A spring in a prosthetic forearm should carry the forearm's weight: nothing with the arm straight, about 3 N m at a right angle and 2.3 N m at 135°. This part turns between the spring's cord and the elbow's cord, both 2 mm thick. The elbow's cord wraps the joint at 36 mm radius and runs 88 mm over the 140° swing. The spring pulls about 220 N with the arm straight and 170 N at a right angle, and can move 28 mm. Measured from the middle of a 17.8 mm wide slot, the elbow's cord lies 5 mm to one side and the spring's cord in the middle. Two 4 mm pins reach into the slot from its sides, to 4 mm from the middle, and the room round them has a radius of 21.8 mm. Twenty a year.

The help must fade out as the arm straightens, while the spring still pulls. So I use two radii on one body: a round drum for the elbow's cord and an eccentric for the spring's.

The drum carries its cord at 20 mm radius, so 88 mm of cord turns the cam by about 250°. The eccentric carries its cord at 6 mm radius, 4.5 mm off centre. Its lever therefore runs between 1.5 and 10.5 mm, and it stands near the short end with the arm straight. A concentric pulley would pull hardest on the straight arm if it were sized for the right angle.

The cam as drawn misses the brief at both ends. On the straight arm the lever is still 1.6 mm, which leaves 220 N × 1.6 mm × 36/20 = 0.6 N m and bends an unlocked elbow by some 20°. At 135° the cam gives 1.8 N m, 0.5 short of the weight. The elbow's own lock holds both differences only while it is shut.

So the round eccentric must give way to a shaped disc, whose lever goes on growing past the right angle, from 9 mm to 10 mm at 135°. With the spring set 4 mm tighter, it pulls about 185 N and 130 N there: 185 N × 9 mm × 36/20 = 3.0 N m and 130 N × 10 mm × 36/20 = 2.3 N m, for about 27 mm of travel. On the straight arm the disc's lever can shrink to 1 mm, which leaves 0.4 N m, but not to nothing, because the spring has to keep the elbow's cord taut through the cam. That rest stays a miss, and the lock must hold it.

Grooves, offset disc and knot pockets in one small body suit sintering in PA12. Each cord enters through its own hole and is held by a knot in a 5.5 mm pocket. The pivots are blind holes, reamed to 4.12 mm from both sides, because a through pin would cross the spring cord's track.

The model, in FreeCAD:

```python
"""Lift cam. The elbow's cord winds on the drum, the spring's on the eccentric, which stands near dead centre when the arm is straight.

At 30, 90 and 135 degrees it helps with 1.1, 3.0 and 1.8 N m, where forearm and hand ask 1.25, 2.95 and 2.3. A hand wheel that preloads the spring sets 2.8 to 4.1 at the right angle."""

import math
import FreeCAD as App
import Part
from FreeCAD import Vector

CORD_Y = -5
CORD_D = 2
LIFT_CAM_HALF = 8.5
CAM_PIVOT = (16, 4)
LIFT_DRUM_R, ECCENTRIC_R, ECCENTRICITY, CORD_ENDS = 20, 6, 4.5, (116, -74)  # radii to the middle of the cord
Y = Vector(0, 1, 0)


def polar(r, angle):
    return r * math.cos(math.radians(angle)), r * math.sin(math.radians(angle))


def xz(point, y=0):
    return Vector(point[0], y, point[1])


def belt(*discs):
    """The outline that runs anticlockwise round discs (x, z, radius)."""
    normals = [math.atan2(b[1] - a[1], b[0] - a[0]) - math.acos((a[2] - b[2]) / math.dist(a[:2], b[:2])) for a, b in zip(discs, discs[1:] + discs[:1])]
    arcs = []
    for k, (x, z, r) in enumerate(discs):
        start, sweep = normals[k - 1], (normals[k] - normals[k - 1]) % math.tau
        arcs.append([Vector(x + r * math.cos(start + f * sweep), 0, z + r * math.sin(start + f * sweep)) for f in (0, 0.5, 1)])
    edges = []
    for arc, following in zip(arcs, arcs[1:] + arcs[:1]):
        edges.append(Part.Arc(*arc).toShape())
        edges.append(Part.makeLine(arc[-1], following[0]))
    return Part.Face(Part.Wire(edges))


def disc(r, low, high, x=0):
    return Part.makeCylinder(r, high - low, Vector(x, low, 0), Y)


def boss(at, along, d, length):
    return Part.makeCylinder(d / 2, length, at, along)


def ream(shape, at, along, d, depth):
    """A reamed hole of full diameter d to depth, with a 90 degree mouth."""
    core, core_depth, mouth = round(d - 0.2, 1), depth + 0.6, d + 0.6
    for tool in (
        Part.makeCone(mouth / 2, d / 2, (mouth - d) / 2, at, along),
        Part.makeCylinder(d / 2, depth, at, along),
        Part.makeCylinder(core / 2, core_depth, at, along),
        Part.makeCone(core / 2, 0, 0.3 * core, at + along * core_depth, along),
    ):
        shape = shape.cut(tool)
    return shape


LIFT_CAM_R, ECCENTRIC_HALF = LIFT_DRUM_R + CORD_D / 2, CORD_D / 2 + 0.5
DRUM_GROOVE = (CORD_Y - CORD_D, CORD_Y + CORD_D)


def round_eccentric(angle):
    x, z = polar(ECCENTRIC_R, angle)
    return ECCENTRICITY + x, z


drum_end, eccentric_end = CORD_ENDS
part = disc(LIFT_CAM_R, -LIFT_CAM_HALF, -ECCENTRIC_HALF)
part = part.cut(disc(LIFT_CAM_R + 1, *DRUM_GROOVE).cut(disc(LIFT_DRUM_R - CORD_D / 2, *DRUM_GROOVE)))
part = part.fuse(disc(ECCENTRIC_R - CORD_D / 2, -ECCENTRIC_HALF, ECCENTRIC_HALF, ECCENTRICITY))
flange = belt((0, 0, 5), (ECCENTRICITY, 0, ECCENTRIC_R + CORD_D / 2)).extrude(Y * (LIFT_CAM_HALF - ECCENTRIC_HALF))
part = part.fuse(flange.translated(Y * ECCENTRIC_HALF)).removeSplitter()
for knot, leaving, far in ((polar(LIFT_DRUM_R - 6, drum_end), xz(polar(1, drum_end)), 6), (round_eccentric(eccentric_end), Y, 3.6)):
    part = part.cut(boss(xz(knot, -LIFT_CAM_HALF), Y, 5.5, 5.5))
    part = part.cut(boss(xz(knot, CORD_Y), leaving, CORD_D + 0.4, far))
for s in (1, -1):
    part = ream(part, Vector(0, s * LIFT_CAM_HALF, 0), Y * -s, CAM_PIVOT[1] + 0.12, 5)

result = part.removeSplitter()
Part.show(result)
```
